An LC plug's ferrule, 1.249 mm in diameter and 6.5 mm long, needs a carrier that centres it, stops it turning and lets it retreat 1 mm. All positions are from the plug's nose. The ferrule's tip stands 1.8 mm ahead. The housing offers a conical seat, 1.9 mm wide at 3.3 mm and 2.4 mm at 3.8 mm, then a hexagonal hole 2.65 mm across flats up to a metal stop at 6.2 mm. A spring, 2.45 mm outside and 1.75 mm inside, fills 5.2 to 10.2 mm and presses with 4.5 to 6.5 N; behind it runs a 1.85 mm passage. The 0.9 mm fibre buffer comes through the spring and is glued in, and no epoxy may reach the coils. Production is 400,000 a year.

A hexagonal hole suggests hexagonal bar: the carrier is turned from free-cutting brass, 2.5 mm across flats, then nickel plated. It has 0.15 mm of play in the hole and needs no milled slots against turning.

Its front cone matches the seat, so the spring centres the ferrule whenever the plug is free. The hexagon ends at 5.2 mm, which leaves 1 mm to the stop.

The 1.23 mm socket presses on the ferrule by 0.019 mm over about 1.1 mm. A small lead-in starts it straight.

The tail is 1.65 mm in diameter and runs to 11 mm, right through the spring and 0.8 mm beyond. It guides the coils, and its 1.0 mm bore keeps the epoxy away from them. The wall is 0.325 mm, as much as the spring's inside allows. The bore's end is funnelled for the buffer.

The part in CadQuery (millimetres):

```python
"""LC flange."""

import math

import cadquery as cq

BUFFER_BORE_D, FUNNEL, SOCKET_LEAD_IN = 1.0, 0.3, 0.1
LC_FERRULE_L = 6.5
LC_TIP = -1.8
LC_SEAT = 3.8
LC_HEX_AF = 2.5
LC_HEX_D = 2.9
LC_HEX_TO = 5.2
FLANGE_FROM = 3.3
FLANGE_FACE_D = 1.9
FLANGE_SOCKET_D = 1.23
GUIDE_D, GUIDE_TO = 1.65, 11  # the flange's tail takes the buffer right through the spring, and keeps the epoxy off it


def spun(profile):
    """Revolves corners (diameter, z) about the plug's axis."""
    return cq.Workplane("XZ").polyline([(d / 2, z) for d, z in profile]).close().revolve(360, (0, 0, 0), (0, 1, 0))


def solid(contour):
    """Revolves a contour that is closed along the axis."""
    return spun([(0, contour[0][1]), *contour, (0, contour[-1][1])])


def fibre_way(socket_d, start, floor, end):
    """The ferrule's socket with its lead-in, and the bore in which the buffer is potted with its funnel."""
    return solid([(socket_d + 2 * SOCKET_LEAD_IN, start), (socket_d, start + SOCKET_LEAD_IN), (socket_d, floor), (BUFFER_BORE_D, floor),
                  (BUFFER_BORE_D, end - FUNNEL / 2), (BUFFER_BORE_D + FUNNEL, end)])


FLANGE = [(FLANGE_FACE_D, FLANGE_FROM), (LC_HEX_AF - 0.1, LC_SEAT), (LC_HEX_D, LC_SEAT + 0.3), (LC_HEX_D, LC_HEX_TO), (GUIDE_D, LC_HEX_TO),
          (GUIDE_D, GUIDE_TO)]

hexagon = cq.Workplane("XY").polygon(6, LC_HEX_AF / math.cos(math.pi / 6)).extrude(GUIDE_TO)

flange = (
    solid(FLANGE)
    .intersect(hexagon)
    .cut(fibre_way(FLANGE_SOCKET_D, FLANGE_FROM, LC_TIP + LC_FERRULE_L, GUIDE_TO))
)

result = flange
```
